- Holds 40 litres of spray liquid in a drone, and lifts straight up for cleaning.
- Datum: middle of the frame, x right, y forward, z up (mm).
- Frame opening: x ±152, y −85 to 231. Side members' tops at z 30.
- Rests on pads at (±105, −95) and (0, 241), underside at z 39.
- Neighbours: battery face at y −117, front wall at y 258, folded arms at x ±228.
- Filler: neck 104 across, lip at (−137, −30, 240), leaning 8° outward. The cap's latches catch under a 110 mm shoulder, 11.5 below the lip.
- Facing aft: 25 mm outlet at (0, 40, −315), 14 mm gauge hole at (0, 38, −232), and a flat 74 wide at y 38, z −19 to −204, for electronics and a flowmeter.
- Pesticide, sun, sloshing. 40,000 a year.

Forty litres won't fit above the frame without raising the weight, so the tank is a broad top with a belly hanging through the opening. The top is 432 mm wide, 12 mm clear of each folded arm, and overhangs to rest on the pads. The belly is 296 mm wide, which leaves 4 mm a side, and tapers downward so that it lifts out freely.

Blow moulding in HDPE gives a one-piece, chemical-resistant shell, drawn with 3 mm walls, and the other HDPE parts can be welded to it. The widest edges follow the mould's parting, which passes through the neck, so every facet draws. Facets are rounded to help the wall stretch evenly. A groove runs over the top.

The neck's bead is sloped above, for the latches to ride over, and nearly square below, to hold them. A channel up the back gives the flat at y 38.

The sump reaches about 20 mm below the outlet, so a little liquid stays and must be rinsed out. I estimate the volume at 40.2 litres.

The part in CadQuery (millimetres):

```python
"""Tank."""

from math import acos, atan2, degrees, hypot, radians, sin, tan
import cadquery as cq

TANK_R = 10
TANK_WALL = 3
TANK_TOP = [(172, -84, 185), (188, -30, 187), (156, 196, 166), (176, -104, 158), (156, -104, 49), (206, -30, 164), (205, -76, 154), (206, -30, 78),
            (205, -76, 80), (196, 150, 146), (196, 150, 84), (162, -30, 45), (146, 245, 49), (138, 245, 118)]
TANK_BELLY = [(138, -30, 60), (135, 80, -140), (120, 80, -268), (132, 216, 60), (131, 214, -110), (114, 212, -244), (132, -70, 60), (129, -56, -110), (114, -20, -238)]
TANK_SUMP = [(78, 80, -230), (76, 50, -230), (74, 200, -226), (40, 80, -340), (39, 50, -339), (36, 185, -322)]
GROOVE_PATH = [(-104, -20, 0), (-104, 183, 20), (-30, 188, 200), (196, 166, 40), (280, 85, 0)]  # y, z and radius of the groove over the top
TANK_CHANNEL = [(38, 28, -14), (38, 28, -420), (62, -120, 0), (62, -120, -420)]
CHANNEL_Y, SUMP_Y = 38, 40
NECK_AT = (-137, -30, 240)
NECK_LEAN = 8
NECK_D = 104
CAP_LIFT = 1.1
CAP_BARB = (1.2, -12.6)
BEAD_H, BEAD_TOP, BEAD_ROOT, BEAD_DRAFT = 3, -2, 1, 3  # the neck's bead: a lead-in above, a square shoulder below
PUMP_AT = (0, 4, -315)
GAUGE_Z = -232


def slope(angle):
    return tan(radians(angle))


def rounded_path(corners, radii, closed=True):
    """Lines through the corners, joined by arcs."""
    ends, edges = [], []
    for k, (corner, radius) in enumerate(zip(corners, radii)):
        if not radius:
            ends.append((corner, None, corner))
            continue
        back, on = (corners[k - 1] - corner).normalized(), (corners[(k + 1) % len(corners)] - corner).normalized()
        half = acos(back.dot(on)) / 2
        ends.append((corner + back * (radius / tan(half)), corner + (back + on).normalized() * (radius / sin(half) - radius), corner + on * (radius / tan(half))))
    for k, (start, middle, stop) in enumerate(ends):
        if (closed or k) and (start - ends[k - 1][2]).Length > 1e-6:
            edges.append(cq.Edge.makeLine(ends[k - 1][2], start))
        if middle is not None:
            edges.append(cq.Edge.makeThreePointArc(start, middle, stop))
    return cq.Wire.assembleEdges(edges)


def sketch(workplane, points):
    """An outline on the workplane through corners (x, y) or (x, y, radius)."""
    corners = [workplane.plane.toWorldCoords((p[0], p[1])) for p in points]
    wire = rounded_path(corners, [p[2] if len(p) > 2 else 0 for p in points])
    return workplane.newObject([wire]).toPending()


def polyhedron(corners):
    """The convex solid around the corners."""
    points = [cq.Vector(*corner) for corner in corners]
    count, facets = len(points), {}
    for i in range(count):
        for j in range(i + 1, count):
            for k in range(j + 1, count):
                normal = (points[j] - points[i]).cross(points[k] - points[i])
                if normal.Length == 0:
                    continue
                heights = [normal.dot(p - points[i]) for p in points]
                if min(heights) >= 0:
                    normal = normal * -1
                elif max(heights) > 0:
                    continue
                facets[tuple(n for n, height in enumerate(heights) if height == 0)] = normal.normalized()
    faces = []
    for members, normal in facets.items():
        ring = [points[n] for n in members]
        centre = sum(ring, cq.Vector(0, 0, 0)) * (1 / len(ring))
        u = (ring[0] - centre).normalized()
        v = normal.cross(u)
        ring.sort(key=lambda p: atan2((p - centre).dot(v), (p - centre).dot(u)))
        faces.append(cq.Face.makeFromWires(cq.Wire.makePolygon(ring, close=True)))
    return cq.Solid.makeSolid(cq.Shell.makeShell(faces))


def faceted(corners, radius):
    """A body of flat facets with rounded edges; the corners are the centres of the radius."""
    core = polyhedron([*corners, *((-x, y, z) for x, y, z in corners)])
    skin = max(core.shell([], radius).Shells(), key=lambda shell: shell.Area())
    return cq.Workplane(obj=cq.Solid.makeSolid(skin).clean())


def blended(body, radius):
    """The body with its creases rounded."""
    solid = body.solids().val()
    borders = {}
    for face in solid.Faces():
        for edge in face.Edges():
            borders.setdefault(hash(edge), (edge, []))[1].append(face)
    creases = []
    for edge, pair in borders.values():
        if len(pair) == 2:
            middle = edge.positionAt(0.5)
            if degrees(pair[0].normalAt(middle).getAngle(pair[1].normalAt(middle))) > 3:
                creases.append(edge)
    return cq.Workplane(obj=solid.fillet(radius, creases))


UPRIGHT = cq.Location((0, 0, 0), (0, 1, 0), NECK_LEAN)  # the tank is built with its neck upright


def upright(*at):
    return cq.Vector(*(UPRIGHT * cq.Location(cq.Vector(*at))).toTuple()[0])


NECK = upright(*NECK_AT)


def tank_body(inset):
    radius, neck, floor = TANK_R - inset, NECK_D / 2 - inset, 36 + 0.28 * inset
    path = rounded_path([cq.Vector(0, y, z) for y, z, _ in GROOVE_PATH], [row[2] for row in GROOVE_PATH], closed=False)
    groove = sketch(
        cq.Workplane("XY", origin=(0, GROOVE_PATH[0][0] + inset, GROOVE_PATH[0][1])),
        [(floor, 0, TANK_R + inset), (floor + 60, -36), (-floor - 60, -36), (-floor, 0, TANK_R + inset)],
    ).sweep(cq.Workplane(obj=path), transition="transformed", clean=False)
    top = blended(faceted(TANK_TOP, radius).cut(groove), 8 - inset)
    belly = blended(faceted(TANK_BELLY, radius).cut(faceted(TANK_CHANNEL, TANK_R + inset)), 8 - inset)
    lower = blended(belly.union(faceted(TANK_SUMP, radius)), 2 + inset)
    body = blended(top.union(lower), 3 + inset)

    catch, crest = CAP_LIFT + CAP_BARB[1], BEAD_H - 0.1 * inset
    low, high = catch - BEAD_ROOT + inset / 2, BEAD_TOP - inset / 2
    shoulder = [(neck + BEAD_ROOT, catch), (neck + crest, catch + (crest - BEAD_ROOT) * slope(BEAD_DRAFT))]
    underside = [(neck + crest, low + crest)] if inset else shoulder  # only the side on the mould is square
    bead = [(neck, low, inset), *underside, (neck + crest, high - crest), (neck, high, inset)]
    spout = (
        sketch(cq.Workplane("XZ"), [(0, -70), (neck, -70), *bead, (neck, 40 + inset), (0, 40 + inset)])
        .revolve(360, (0, 0, 0), (0, 1, 0))
        .translate(NECK)
    )

    def at_foot(edge):
        """True for the edges where the neck meets the tank."""
        p = edge.positionAt(0.5) - NECK
        return edge.geomType() != "LINE" and p.z < -20 and abs(hypot(p.x, p.y) - neck) < 0.01

    return (
        cq.Workplane(obj=body.val().moved(UPRIGHT).clean())
        .union(spout)
        .edges()
        .filter(at_foot)
        .fillet(2 + inset)
    )


def drill(at, diameter, depth):
    """A hole along y from its mouth."""
    mouth = (at.x, at.y - 0.5, at.z)
    return cq.Workplane("XZ", origin=mouth).circle(diameter / 2).extrude(-(depth + 0.5))


result = (
    tank_body(0)
    .cut(tank_body(TANK_WALL))
    .cut(cq.Workplane("XY", origin=NECK.toTuple()).box(150, 150, 60, centered=(True, True, False)))
    .cut(drill(upright(0, SUMP_Y, PUMP_AT[2]), 25, 5))
    .cut(drill(upright(0, CHANNEL_Y, GAUGE_Z), 14, 5))
)
```
